- Softens knocks from steps, ladders and corners that reach between the wheels of a pool cleaner.
- It sits on a bowed plastic wall, 3 mm thick at the middle and 3.3 mm along the axes of the outer holes. Datum: the outer face of that wall at the middle one of three 6 mm holes. The others lie 42 mm to each side, level with it, where the face has curved back by 3.2 mm. The wall leans inward by 1.5° toward its top. It ends 66 mm to each side of the datum, in corners of 8 mm radius.
- Room: 150 mm long and 45 mm high, centred on the datum. The wheels stand out 20 mm from it, and the bumper must stay behind them.
- Knock: 0.4 J, from about 20 kg of cleaner and water at 0.2 m/s.
- It must go on from outside, with no tools or loose fasteners.
- Sun and chlorinated water.
- Yearly need: 40,000.

To take 0.4 J gently, the bumper needs depth that can give way. I make it a hollow shell of TPU with a 3 mm front and 3.6 mm flanks, standing 11 mm off the wall, well behind the wheels. The TPU must be a UV-stabilised polyether grade, as polyester grades break down in water. The hollow is about 8 mm deep in the middle, so the average force is at least 0.4/0.008 = 50 N where a blow lands between the studs. That takes the whole depth. The front spans only some 15 mm, so half the depth is likelier: 0.4/0.004 = 100 N on average, and about twice that at the peak.

Under water the hollow fills, and a closed rim would hold the water in and stiffen the bumper. So the rim has two notches at the middle, where the hollow is lowest and highest: one in its lower edge and one in its upper, each 10 mm long and about 2 mm deep. A knock that pushes in 5 cm² of the front at 0.2 m/s drives 0.1 l/s through their 40 mm², at 2.5 m/s. With a discharge coefficient of 0.6 that takes some 9 kPa, which adds only about 4 N. They also drain it: the upper one lets air out as the hollow fills, and in again as it empties.

The outline is 128 mm long and tapers toward its ends. Its flanks slope by 14° from square to the wall, and its ends by about 9°. That frees it from the mould, but an edge that moves along the wall can still catch: to slide off it needs friction below tan 14° = 0.25 on the flanks and 0.15 at the ends, and wet TPU can grip harder. The ends matter most, as the cleaner drives that way. So their front corners have 45° bevels 12 mm deep, where an edge slides off with friction below tan 45° = 1. The last 3 mm by the wall keep the 9° slope, and an edge that reaches in so far can still catch. Behind the bevels the hollow runs out from 9 mm to nothing, so a blow there near the wall meets only 2 to 3 mm of solid TPU and lands harder. The back follows the wall's bow and lean, to leave no gap for dirt but the two notches. The bumper ends where the wall's corners turn away: 1.5 mm longer at each end, it would stand up to 1.6 mm off them.

Three barbed studs push through the holes. Each barb is 7.1 mm across behind a 5.9 mm neck, with a tapered tip; the soft material squeezes through and springs out. Along the outer two the wall is thicker and curves back, so their necks are 1 mm longer than the middle one's: with half of that, their shoulders would stop up to 0.3 mm inside the wall on the far side. Posts run from the studs to the front wall, so a thumb pressed there drives them home.

Injection moulding suits the shape. The barbs are soft enough to strip out of the core, which saves slides.

CAD program (build123d, mm):

```python
"""Bumper. x points out from the wall, y along it, z up; the brief's datum lies at x = 6.95, y = 0, z = 0.

The pod is the housing whose side is the bowed wall. Its own sizes count from the cleaner's middle and the pool's floor."""

import math
from functools import cache
from build123d import *

WALL = 3  # the pod's wall, and the bumper's front
DRAFT = 1
DECK_Z = 83
POD_X, POD_NOSE, POD_Y, POD_R, POD_DRAFT = 194, 202, 67.5, 9, 1.5  # at the height DECK_Z
POD_TOP_X, POD_TOP_Z, POD_SLOPE, POD_EDGE = 190, 146.5, 7.5, 6
BUMPER_Z, BUMPER_L, BUMPER_H, BUMPER_END_H, BUMPER_NOSE, BUMPER_END, BUMPER_BACK = 123, 128, 31, 13, 18, 12.5, -2  # the last three from POD_X
BUMPER_BEVEL = 64.5  # x + y on the bevels of the ends
BUMPER_NOTCH_X, BUMPER_NOTCH_L = 9, 10  # how far out the rim's notches reach, and their length
STUDS, STUD_D = (-42, 0, 42), 6
POD_TOP = Plane(Pos(POD_TOP_X, 0, POD_TOP_Z) * Rot(0, POD_SLOPE, 0))


def tan(angle):
    return math.tan(math.radians(angle))


def drafted(outline, z0, z1, draft=DRAFT):
    """A prism from z0 to z1 that narrows by the draft. outline(inset) gives its section as a wire."""
    inset = abs(z1 - z0) * tan(draft)
    return Solid.make_loft([Pos(0, 0, z0) * outline(0), Pos(0, 0, z1) * outline(inset)], ruled=True)


def post(d, z0, z1, draft=0.5, at=(0, 0)):
    """A round boss or core pin, d across at z0, that narrows toward z1."""
    plane = Plane((*at, z0), z_dir=(0, 0, 1 if z1 > z0 else -1))
    if not draft:
        return Solid.make_cylinder(d / 2, abs(z1 - z0), plane)
    return Solid.make_cone(d / 2, d / 2 - abs(z1 - z0) * tan(draft), abs(z1 - z0), plane)


def turned(*points):
    """A solid of revolution about z through (radius, z) points."""
    return Solid.revolve(Face(Wire.make_polygon([(r, 0, z) for r, z in points])), 360, Axis.Z)


def pod_plan(inset, root=110):
    x, y = POD_X - inset, POD_Y - inset
    with BuildSketch() as sketch:
        with BuildLine():
            Polyline((x, y), (root, y), (root, -y), (x, -y))
            ThreePointArc((x, -y), (POD_NOSE - inset, 0), (x, y))
        make_face()
        fillet(sketch.vertices().group_by(Axis.X)[-1], POD_R - inset)
    return sketch.wire()


@cache
def pod(wall):
    with BuildPart() as part:
        add(drafted(lambda i: pod_plan(wall + i - 10 * tan(POD_DRAFT)), DECK_Z - 10, 175, POD_DRAFT))
        split(bisect_by=POD_TOP.offset(-wall), keep=Keep.BOTTOM)
        fillet([e for e in part.faces().sort_by(Axis.Z)[-1].edges() if e.center().X > 120], POD_EDGE - wall)
    return part.solid()


def bumper_body(wall):
    """The bumper before it is fitted to the pod's curve; with a wall, the room in it. x counts from the pod's corners."""
    def lens(inset):
        y, mid, end = BUMPER_L / 2 - wall - inset * 0.6, BUMPER_H / 2 - wall - inset, BUMPER_END_H / 2 + 1 - wall - inset * 0.6
        with BuildSketch() as sketch:
            with BuildLine():
                ThreePointArc((-y, end), (0, mid), (y, end))
                Line((y, end), (y, -end))
                ThreePointArc((y, -end), (0, -mid), (-y, -end))
                Line((-y, -end), (-y, end))
            make_face()
            fillet(sketch.vertices(), 3 - wall * 0.8)
        return sketch.wire()
    with BuildPart() as part:
        add(Plane.YZ.location * drafted(lens, BUMPER_BACK - wall, BUMPER_NOSE + 1, 14))
        with BuildSketch():
            with BuildLine():
                ThreePointArc((BUMPER_END - 1 - wall, -70), (BUMPER_NOSE - wall, 0), (BUMPER_END - 1 - wall, 70))
                Polyline((BUMPER_END - 1 - wall, 70), (-20, 70), (-20, -70), (BUMPER_END - 1 - wall, -70))
            make_face()
        extrude(amount=30, both=True, mode=Mode.INTERSECT)
    return part.solid()


def between_bevels(wall):
    """The room between the 45° bevels of the bumper's ends; with a wall, between their inner sides."""
    return Solid.make_box(200, 200, 60, Plane((BUMPER_BEVEL - wall * math.sqrt(2), 0, -30), x_dir=(-1, 1, 0), z_dir=(0, 0, 1)))


def pod_wall_x(y, z):
    """Where the outside of a pod's bowed wall lies, to within 0.1 mm at the studs."""
    radius = (POD_Y ** 2 + (POD_NOSE - POD_X) ** 2) / (2 * (POD_NOSE - POD_X))
    return POD_NOSE - radius + math.sqrt((radius - (z - DECK_Z) * tan(POD_DRAFT)) ** 2 - y * y)


with BuildPart() as bumper:
    add(bumper_body(0))
    fillet(bumper.faces().sort_by(Axis.X)[-1].edges(), 1.2)
    add(between_bevels(0), mode=Mode.INTERSECT)
    add(bumper_body(WALL) & between_bevels(WALL), mode=Mode.SUBTRACT)
    # one cut notches both edges of the rim, for water and air; the middle post comes after it
    add(Solid.make_box(BUMPER_NOTCH_X, BUMPER_NOTCH_L, 40, Plane((0, -BUMPER_NOTCH_L / 2, -20))), mode=Mode.SUBTRACT)
    add([Plane.YZ.location * post(STUD_D + 2, BUMPER_NOSE - 4.5, -3, at=(y, 0)) for y in STUDS if y] + [Plane.YZ.location * post(STUD_D + 2, BUMPER_NOSE - 2, 0)])
    add(Pos(-POD_X, 0, -BUMPER_Z) * pod(0), mode=Mode.SUBTRACT)
    for y in STUDS:  # barbed studs
        out, r = pod_wall_x(y, BUMPER_Z) - POD_X, STUD_D / 2
        back = out - WALL - 0.2 - abs(y) / 42  # the outer necks are longer, as the wall curves back
        add(Plane.YZ.location * Pos(y, 0) * turned((0, out + 1), (r - 0.05, out + 1), (r - 0.05, back), (r + 0.55, back), (r + 0.55, back - 0.5), (r - 1, back - 3), (0, back - 3)))

result = bumper.solid()
```
